Carry a finger's push, 25 N at most, from a button outside a sealed motor starter to a pad inside. Datum: the cover's outer face, z outward, in mm.

The button bears on the rod at z −2.5 and has an M6 × 1 threaded socket above that, 15 deep. The rod slides 6 inward through an 8.1 bore, parallel from z −14 to −40. An O-ring, 5.5 × 1.5, must seal it in that bore throughout the stroke. At rest a 0.7 thick retaining clip bears on the bore's end at z −40, under 7 N from the return spring.

The pad's hub has an M8 thread from z −53 to −72, and a 4 thick lock nut sits on top of it. The pad is set to a gauge, so it needs a few millimetres of adjustment. The rod is put in from outside, through the bore. Outside it meets hose water and cleaning agents. Plan for 4,000 a year.

Water and cleaning agents reach the rod's outer end and its O-ring groove, so it is stainless steel. Grade 303 cuts freely, which suits a turned part with three grooves and two threads. The stock is 8 mm bright bar, whose surface already fits the 8.1 mm bore.

The O-ring groove is 5.5 mm in diameter and 2 mm wide, at z −19. A full push takes it to −25, still well inside the bore. A 0.8 mm groove from z −40 takes the clip.

The M8 thread is cut on the bar's own diameter, so it passes through the bore during assembly. It runs from z −44 to −68. This leaves 4 mm below the rod in the pad's hub and 5 mm above the lock nut for setting the pad.

At the top an M6 thread takes the button, with a 4.6 mm relief so that it seats on the step.

The part in OpenSCAD (millimetres):

```openscad
// Reset rod.

$fn = 96;

GUIDE_END = -40;
ROD_D = 8;
ROD_SHOULDER = -2.5;
ROD_TOP = 11.5;
ROD_END = -68;
ROD_THREAD = 6;
CLIP_GROOVE_D = 6;
CLIP_GROOVE_W = 0.8;
O_RING_Z = -19;  // EPDM, 60 Shore, silicone grease, squeezed by 13%
O_GROOVE_D = 5.5;
O_GROOVE_W = 2;

ROD_GROOVES = [  // lower edge, width, diameter: thread relief, O-ring, clip
    [ROD_SHOULDER, 2, 4.6],
    [O_RING_Z - O_GROOVE_W / 2, O_GROOVE_W, O_GROOVE_D],
    [GUIDE_END - CLIP_GROOVE_W, CLIP_GROOVE_W, CLIP_GROOVE_D]
];
ROD_CHAMFER = 0.7;

// Half section: radius along x, height along y
module rod_profile() {
    polygon([
        [0, ROD_END],
        [ROD_D / 2 - ROD_CHAMFER, ROD_END],
        [ROD_D / 2, ROD_END + ROD_CHAMFER],
        [ROD_D / 2, ROD_SHOULDER],
        [ROD_THREAD / 2, ROD_SHOULDER],
        [ROD_THREAD / 2, ROD_TOP - ROD_CHAMFER],
        [ROD_THREAD / 2 - ROD_CHAMFER, ROD_TOP],
        [0, ROD_TOP]
    ]);
}

rotate_extrude()
    difference() {
        rod_profile();
        for (groove = ROD_GROOVES)
            translate([groove[2] / 2, groove[0]])
                square([ROD_D, groove[1]]);
    }
```
